The tail of a robotic mower's shell gets a separate trim plate, so that its look can be changed without a new shell. 30,000 a year.

Datum: ground under the rear axle, x rearward, z up, mm. The plate lies on the shell's crown, which falls from about z 219 at x 79 to about z 192 at x 124 and curves across as well. The hood's edge is at x 76, and nothing may touch it. The shell has two round wells for fixing at (96, ±38). Each is 10 mm across, with a floor 2.5 mm thick whose upper face is at z 201.5 and a 3.3 mm hole in it. Fixings go in from below. Beyond x 130 the shell turns down steeply.

Expect sun, rain, hosing, and twigs that try to lift an edge.

What counts is a close fit to a doubly curved skin, and colour that lasts in the sun. That suggests moulded ASA.

- The plate is 1.9 mm thick. Its underside follows the shell at 0.4 mm, so small errors in either moulding don't make it rock.
- It covers about 45 x 128 mm and narrows slightly toward the tail, with corners of 6 and 12 mm radius. A twig finds no sharp corner to lift.
- Two bosses, 7 mm across, reach down into the 10 mm wells and stand on their floors. The 1.5 mm all round keeps them off the wells' walls. Differences in position are taken up by the 3.3 mm holes, which leave a 2.9 mm screw 0.2 mm each way.
- Each boss has a 2.3 mm pilot for a 2.9 mm tapping screw from below, so the top stays plain.
- The mould parts at the curved underside, and the bosses lie along its pull.

The model, in build123d:

```python
"""Rear panel."""

import math
from functools import cache
from build123d import *

BODY = [
    [(-393, 0, 40), (-389, 0, 84), (-382, 0, 126), (-377, 0, 143), (-362, 0, 156), (-325, 0, 179), (-285, 0, 198), (-235, 0, 208)],
    [(-390, 48, 40), (-386, 49, 86), (-380, 49, 129), (-376, 50, 146), (-360, 47, 157), (-324, 40, 181), (-285, 31, 200), (-235, 15, 208)],
    [(-375, 99, 40), (-372, 99, 87), (-368, 99, 130), (-366, 100, 149), (-352, 95, 160), (-318, 82, 183), (-281, 67, 203), (-230, 30, 208)],
    [(-336, 141, 40), (-334, 140, 88), (-332, 139, 130), (-331, 138, 150), (-321, 132, 163), (-295, 114, 185), (-267, 93, 206), (-220, 42, 209)],
    [(-276, 164, 40), (-276, 163, 88), (-275, 161, 128), (-275, 159, 148), (-270, 153, 163), (-256, 133, 190), (-237, 105, 212), (-200, 48, 210)],
    [(-206, 166, 40), (-206, 164, 87), (-206, 162, 129), (-206, 160, 150), (-205, 153, 169), (-199, 137, 197), (-191, 109, 216), (-170, 50, 212)],
    [(-136, 166, 40), (-136, 163, 101), (-136, 159, 153), (-136, 157, 175), (-135, 151, 191), (-134, 135, 205), (-133, 106, 217), (-125, 50, 215)],
    [(-60, 164, 40), (-60, 160, 111), (-60, 157, 177), (-60, 154, 200), (-59, 146, 212), (-59, 127, 216), (-59, 98, 219), (-60, 48, 220)],
    [(20, 164, 40), (20, 161, 110), (20, 157, 181), (20, 154, 205), (20, 145, 219), (19, 127, 227), (13, 95, 224), (-10, 45, 224)],
    [(108, 160, 40), (102, 156, 110), (95, 151, 165), (90, 148, 190), (78, 139, 209), (68, 123, 227), (48, 85, 226), (5, 35, 226)],
    [(160, 123, 40), (149, 118, 110), (139, 111, 162), (128, 102, 183), (110, 88, 198), (89, 72, 216), (57, 50, 227), (10, 18, 226)],
    [(160, 0, 40), (150, 0, 109), (141, 0, 163), (135, 0, 185), (118, 0, 201), (93, 0, 215), (58, 0, 229), (12, 0, 227)],
]  # tail
CROWN_Z, CROWN_SLOPE = 226, 0.08  # the plane of the body's last row, at the rear axle
SCOOP_DEPTH = 10  # the hood's middle panel, sunk between two creases
PANEL = [(79, 64, 6), (124, 58, 12)]
PANEL_SCREWS = [(96, 38, 199)]
DRAFT = 1
SMALL_PILOT = 2.3


def tan(degrees):
    return math.tan(math.radians(degrees))


def both(places):
    """Each place and its twin on the other flank."""
    return [(x, s * y, *rest) for x, y, *rest in places for s in ((-1, 1) if y else (1,))]


def whole(half):
    """The corners of a half outline's mirror image, then its own in reverse."""
    return [(x, -y, *rest) for x, y, *rest in half] + [p for p in half[::-1] if p[1]]


def outline(corners, z=0, grow=0):
    """A closed outline through corners (x, y, radius), moved outward by grow."""
    points = [Vector(c[0], c[1], z) for c in corners]
    way = math.copysign(1, sum(a.cross(b).Z for a, b in zip(points, points[1:] + points[:1])))
    runs = []
    for k, (p, corner) in enumerate(zip(points, corners)):
        a, b = (p - points[k - 1]).normalized(), (points[(k + 1) % len(points)] - p).normalized()
        out = Vector(a.Y + b.Y, -a.X - b.X) * (way / (1 + a.dot(b)))
        turn, p = math.copysign(1, a.cross(b).Z) * way, p + out * grow
        r = max(corner[2] + turn * grow, 0.2) if len(corner) > 2 and corner[2] else 0
        leg = r * math.sqrt((1 - a.dot(b)) / (1 + a.dot(b)))
        runs.append((p - a * leg, p - (out - out.normalized()) * (turn * r), p + b * leg))
    edges = []
    for (start, middle, end), following in zip(runs, runs[1:] + runs[:1]):
        if (end - start).length > 1e-6:
            edges.append(Edge.make_three_point_arc(start, middle, end))
        if (following[0] - end).length > 1e-6:
            edges.append(Edge.make_line(end, following[0]))
    return Wire(edges)


def pad(corners, z0, z1, draft=0, grow=0):
    """An outline at z0 extruded to z1; it narrows by draft on the way."""
    if not draft:
        return Solid.extrude(Face(outline(corners, z0, grow)), (0, 0, z1 - z0))
    return Solid.make_loft([outline(corners, z0, grow), outline(corners, z1, grow - abs(z1 - z0) * tan(draft))], ruled=True)


def post(d, z0, z1, x=0, y=0, draft=0):
    """A round boss or hole, d across at z0; it narrows by draft toward z1."""
    place = Plane((x, y, z0), x_dir=(0.8, 0.6, 0), z_dir=(0, 0, z1 - z0))
    if not draft:
        return Solid.make_cylinder(d / 2, abs(z1 - z0), place)
    return Solid.make_cone(d / 2, d / 2 - abs(z1 - z0) * tan(draft), abs(z1 - z0), place)


def cut(*shapes):
    add(list(shapes), mode=Mode.SUBTRACT)


def smooth(points, before, after):
    """A spline through evenly spaced points that runs on smoothly toward the points before and after."""
    return Edge.make_spline(points, [(points[1] - before) / 2, (after - points[-2]) / 2], parameters=list(range(len(points))), scale=False)


def weights(t, knots):
    """Weights of the control points of a cubic B-spline at t."""
    t = min(t, knots[-4] - 1e-9)
    w = [float(a <= t < b) for a, b in zip(knots, knots[1:])]
    for n in (1, 2, 3):
        w = [(w[k] and w[k] * (t - knots[k]) / (knots[k + n] - knots[k])) + (w[k + 1] and w[k + 1] * (knots[k + n + 1] - t) / (knots[k + n + 1] - knots[k + 1])) for k in range(len(w) - 1)]
    return w


def blend(points, w):
    return tuple(sum(f * p[i] for f, p in zip(w, points) if f) for i in range(3))


def along(half, u):
    """The point at station u of the smooth closed line round a half's control points and their mirror image."""
    ends = [(p[0], -p[1], p[2]) for p in (half[1], half[-2])]
    x, y, z = blend([ends[0], *half, ends[1]], weights(abs(u), range(-3, len(half) + 3)))
    return Vector(x, math.copysign(y, u), z)


def sunk(net, depth):
    """A control net (stations by rows) moved inward by depth; its first row only sideways and down."""
    out = []
    for i, station in enumerate(net):
        before, after = ([(x, -y, z) for x, y, z in net[m]] if not 0 <= k < len(net) else net[k] for k, m in ((i - 1, 1), (i + 1, -2)))
        row = []
        for j, p in enumerate(map(Vector, station)):
            a, b = (p - Vector(before[j])).normalized(), (Vector(after[j]) - p).normalized()
            rises = [(Vector(station[k + 1]) - Vector(station[k])) for k in (max(j - 1, 0), min(j, len(station) - 2))]
            m, n = (rise.cross(a + b).normalized() for rise in rises)
            q = p - (m + n) * (depth / (1 + m.dot(n)))
            row.append((q.X, q.Y if p.Y else 0, q.Z if j else p.Z - depth))
        out.append(row)
    return out


@cache
def body(depth=0):
    """The body's skin, or the surface that lies depth inside it, as a solid."""
    net, spans, last = sunk(BODY, depth), len(BODY[0]) - 3, len(BODY) - 1
    net = [[*s[:-1], (*s[-1][:2], CROWN_Z + CROWN_SLOPE * s[-1][0] - depth)] for s in net]
    sections = []
    for v in (0, 0.2, 0.4, 0.65, 0.95, 1.3, 1.7, 2.05, 2.35, 2.65, 2.9, 3.15, 3.4, 3.65, 3.9, 4.15, 4.4, 4.6, 4.8, 5):
        line = [blend(s, weights(v, [0, 0, 0, *range(spans + 1), spans, spans, spans])) for s in net]
        ridge = 1.3 + 0.205 * max(v - 1.5, 0) ** 2 + depth / 120
        drop = Vector(0, 0, -SCOOP_DEPTH * math.sin(math.pi / 2 * max(v - 2.1, 0) / 1.9) ** 2 * (1 - max(v - 4, 0) ** 2))
        panel = [along(line, (ridge - 0.25) * k / 4) + drop for k in range(-5, 6)]
        right, left = ([along(line, s * (ridge + (last - ridge) * k / 35)) for k in range(-1, 36)] for s in (1, -1))
        flanks = right + left[-2::-1]
        sections.append(Wire([smooth(panel[1:-1], panel[0], panel[-1]), Edge.make_line(panel[-2], flanks[1]),
                              *(smooth(flanks[k:k + 11], flanks[k - 1], flanks[k + 11]) for k in range(1, 71, 10)), Edge.make_line(flanks[-2], panel[1])]))
    return Solid.make_loft(sections)


with BuildPart() as panel:
    add(pad(whole(PANEL), 180, 235, 1, grow=0.6) & body(-2.3))
    cut(body(-0.4))
    add(Compound([post(7, z + 2.5, z + 30, x, y, -0.6) for x, y, z in both(PANEL_SCREWS)]) & body(-1.3))
    cut(*(post(SMALL_PILOT, z, z + 9, x, y) for x, y, z in both(PANEL_SCREWS)))
    cut(Compound([post(SMALL_PILOT, z + 9, z + 30, x, y, DRAFT) for x, y, z in both(PANEL_SCREWS)]) & body(-0.4))

result = panel.part
```
